- Front end of a 38 mm DC motor: holds its bearing and brush card, and mounts it on a gearbox.
- Datum: shaft axis; z = 0 at the mounting face, can toward +z.
- Gearbox: 13 mm bore, 1 mm gasket; two M3 screws enter 4.6 mm at (0, ±12.5).
- Can: 38 mm outside, from z = 7.5 behind a 1 mm gasket; seat 34.3 mm, 3 deep.
- Bearing bush: 8 mm, with a 12 x 2 flange seated at z = 3.5 and 6 mm of body in front.
- Brush card: 31.5 mm, 1.6 thick, to be held at z = 6.5.
- Two M3 tie screws at (±13.8, 0), heads 5.6 x 2.4, enter from the gearbox side under the gasket.
- Two soft lead sleeves, 3.1 mm outside, to be held: (-6.9, -9.2), (-10.1, -5.6).
- A 3 mm wide key on the magnet holder enters at -x.
- Side load on the bush 45 N, 145 at stall; up to 120 °C; 20,000 a year.

Shaft, gearbox and can must share one axis. I die-cast the cap in A380 and turn the pilot, bush bore, card seat and spigot afterwards. The pilot is 12.96 mm across and 4 long; the spigot is 34.25 mm and enters the can by 2 mm. Aluminium also stands the heat and takes threads directly.

The floor is 3.5 mm thick. Round the mounting and tie screws the metal keeps its full 6.5 mm height, and the rest is cored out from the can's side. The tie heads sink 3 mm, so they lie below the face and the gasket seats flat over them.

The brush card presses lightly into the spigot's 31.4 mm seat, and four 2 mm wide stakes turn 0.6 mm of the rim over it, which saves screws where there is no room. A 3.1 mm notch above the card takes the magnet holder's key. The lead holes are 3 mm, so the soft sleeves grip.

The part in build123d (millimetres):

```python
"""Motor front cap. Its spigot is staked over the brush card."""

import math
from build123d import *

EDGE = 0.3  # broken edges and lead-ins
M3 = 3
M3_CLEAR = 3.4


def polar(origin, radius, angle):
    return origin[0] + radius * math.cos(math.radians(angle)), origin[1] + radius * math.sin(math.radians(angle))


MOTOR_D = 38
FRONT_CAP_LENGTH = 6.5
SPIGOT_D = 34.25
SPIGOT_LENGTH = 3
PILOT_D, PILOT_LENGTH, PILOT_PLAY = 13, 4, 0.04
CAP_FLOOR, CAP_POCKET_D, CARD_D, CARD_THICKNESS = 3.5, 30, 31.4, 1.6
STAKES, STAKE_WIDTH, STAKE_SIZE = 4, 2, 0.6
MOUNT_SCREWS = [(0, 12.5), (0, -12.5)]
TIE_SCREWS = [(13.8, 0), (-13.8, 0)]
TIE_SINK = 3
TIE_HEAD_HOLE = 6.2
LEAD_RADIUS = 11.5
LEAD_ANGLE = 221
LEAD_SPREAD = 12
LEAD_HOLE_D = 3
LEAD_HOLES = [polar((0, 0), LEAD_RADIUS, LEAD_ANGLE + side * LEAD_SPREAD) for side in (1, -1)]
BUSH_D = 8
KEY_WIDTH = 3
KEY_PLAY = 0.1


def up(z):
    return Plane.XY.offset(z)


def down(z):
    return Plane((0, 0, z), x_dir=(1, 0, 0), z_dir=(0, 0, -1))


def half_section(points):
    """Half the section of a turned piece, from (radius, z) corners."""
    with BuildSketch(Plane.XZ) as section:
        with BuildLine():
            Polyline(points, close=True)
        make_face()
    return section.sketch


def motor_front_cap_body(stock):
    """Z = 0 is the mounting face; the pilot stands toward -Z."""
    rim, spigot, pilot, top = MOTOR_D / 2 + stock, SPIGOT_D / 2 + stock, (PILOT_D - PILOT_PLAY) / 2 + stock, FRONT_CAP_LENGTH + SPIGOT_LENGTH
    card, bush, lean = CARD_D / 2 - stock, BUSH_D / 2 - stock, 0.8 * stock
    if stock:
        corners = [(bush - lean, -PILOT_LENGTH - stock), (pilot, -PILOT_LENGTH - stock), (pilot + lean, -stock), (rim, -stock), (rim + lean, FRONT_CAP_LENGTH + stock),
                   (spigot + lean, FRONT_CAP_LENGTH + stock), (spigot, top + stock), (card, top + stock), (card - lean, FRONT_CAP_LENGTH), (bush + lean, FRONT_CAP_LENGTH)]
    else:
        corners = [(bush, -PILOT_LENGTH), (pilot - EDGE, -PILOT_LENGTH), (pilot, EDGE - PILOT_LENGTH), (pilot, 0), (rim, 0), (rim, FRONT_CAP_LENGTH),
                   (spigot, FRONT_CAP_LENGTH), (spigot, top - EDGE), (spigot - EDGE, top), (card + EDGE, top), (card, top - EDGE), (card, FRONT_CAP_LENGTH),
                   (bush + EDGE, FRONT_CAP_LENGTH), (bush + EDGE, CAP_FLOOR), (bush, CAP_FLOOR - EDGE)]
    with BuildPart() as cap:
        revolve(half_section(corners), Axis.Z)
        with BuildSketch(down(FRONT_CAP_LENGTH)):
            Circle(CAP_POCKET_D / 2 - 0.4)
            with Locations(MOUNT_SCREWS):
                Circle(3.2, mode=Mode.SUBTRACT)
            with Locations(TIE_SCREWS):
                Circle(TIE_HEAD_HOLE / 2 + 1.4, mode=Mode.SUBTRACT)
        extrude(amount=FRONT_CAP_LENGTH - CAP_FLOOR, taper=5, mode=Mode.SUBTRACT)
        with BuildSketch(up(FRONT_CAP_LENGTH + CARD_THICKNESS)):  # the notch for the magnet holder's key
            with Locations((-SPIGOT_D / 2, 0)):
                Rectangle(2 * KEY_WIDTH, KEY_WIDTH + KEY_PLAY)
        extrude(amount=SPIGOT_LENGTH, taper=-3, mode=Mode.SUBTRACT)
        if not stock:
            with Locations(down(0)):
                with Locations(TIE_SCREWS):
                    CounterBoreHole(M3_CLEAR / 2, TIE_HEAD_HOLE / 2, TIE_SINK, FRONT_CAP_LENGTH)
                with Locations(MOUNT_SCREWS):
                    CounterSinkHole(M3 / 2, M3 / 2 + EDGE, FRONT_CAP_LENGTH, 90)
                with Locations([(x, -y) for x, y in LEAD_HOLES]):
                    CounterSinkHole(LEAD_HOLE_D / 2, LEAD_HOLE_D / 2 + EDGE, CAP_FLOOR, 90)
    return cap.part


with BuildPart() as cap:
    add(motor_front_cap_body(0))
    with PolarLocations(CARD_D / 2, STAKES, 45):
        with Locations(up(FRONT_CAP_LENGTH + SPIGOT_LENGTH)):
            Box(STAKE_SIZE + EDGE, STAKE_WIDTH, STAKE_SIZE, align=(Align.MIN, Align.CENTER, Align.MAX), mode=Mode.SUBTRACT)
        with Locations((0.1, 0, FRONT_CAP_LENGTH + CARD_THICKNESS)):
            Box(STAKE_SIZE + 0.1, STAKE_WIDTH, STAKE_SIZE, align=(Align.MAX, Align.CENTER, Align.MIN))

result = cap.part
```
